- Job: a cross member between the two side plates of an unmanned helicopter. It carries an equipment tray underneath; each tray hangs from two such members.
- Datum: the middle of the member, on the line of the side plates' holes.
- Side plates: 2 mm thick, inner faces at 40 mm to the left and right, one 4.5 mm hole in each on the datum line.
- Tray: 2 mm sheet, its top face 6 mm below the datum, with 4.5 mm holes 18 mm to each side of the middle.
- Room: 10 mm fore and aft of the datum line.
- Worst load: the nose tray overhangs and pulls one member down with 56 N at rest, three times that in a hard landing.
- Setting: outdoors, dust and spray mist.
- Needed: 400 a year.

The member has to span 80 mm, take a screw in each end and two from below. A square bar does all of that without bending or welding, so I saw it from 12 mm 6061 and drill and tap it in a jig.

Twelve millimetres puts the underside exactly 6 mm below the end screws, where the tray lies, and leaves 4 mm of metal on each side of an M4 thread. The end threads are 11 mm deep. Their core holes stop 7.6 mm short of the tray's threads, which run right through.

Strength is no issue. In a hard landing each tray screw pulls 84 N at 22 mm from the side plate. At the drilled section, 8 mm of metal by 12 high, that is 1,850 / 192 = 10 MPa.

CAD program (CadQuery, mm):

```python
"""Tray bar."""

import cadquery as cq

PITCH = 0.7  # M4
FRAME_IN = 40
TRAY_BAR = 12


def tapped(part, side, d, depth):
    """A blind thread, with its core hole two pitches deeper."""
    return (
        part.faces(side)
        .workplane(origin=(0, 0, 0))
        .cboreHole(d - PITCH, d, depth, depth + 2 * PITCH)
    )


def make_tray_bar():
    part = (
        cq.Workplane("XY")
        .box(TRAY_BAR, 2 * FRAME_IN, TRAY_BAR)
        .faces(">Z")
        .workplane(origin=(0, 0, 0))
        .pushPoints([(0, -18), (0, 18)])
        .hole(4)
    )
    for side in ("<Y", ">Y"):  # right, left
        part = tapped(part, side, 4, 11)
    return part


result = make_tray_bar()
```
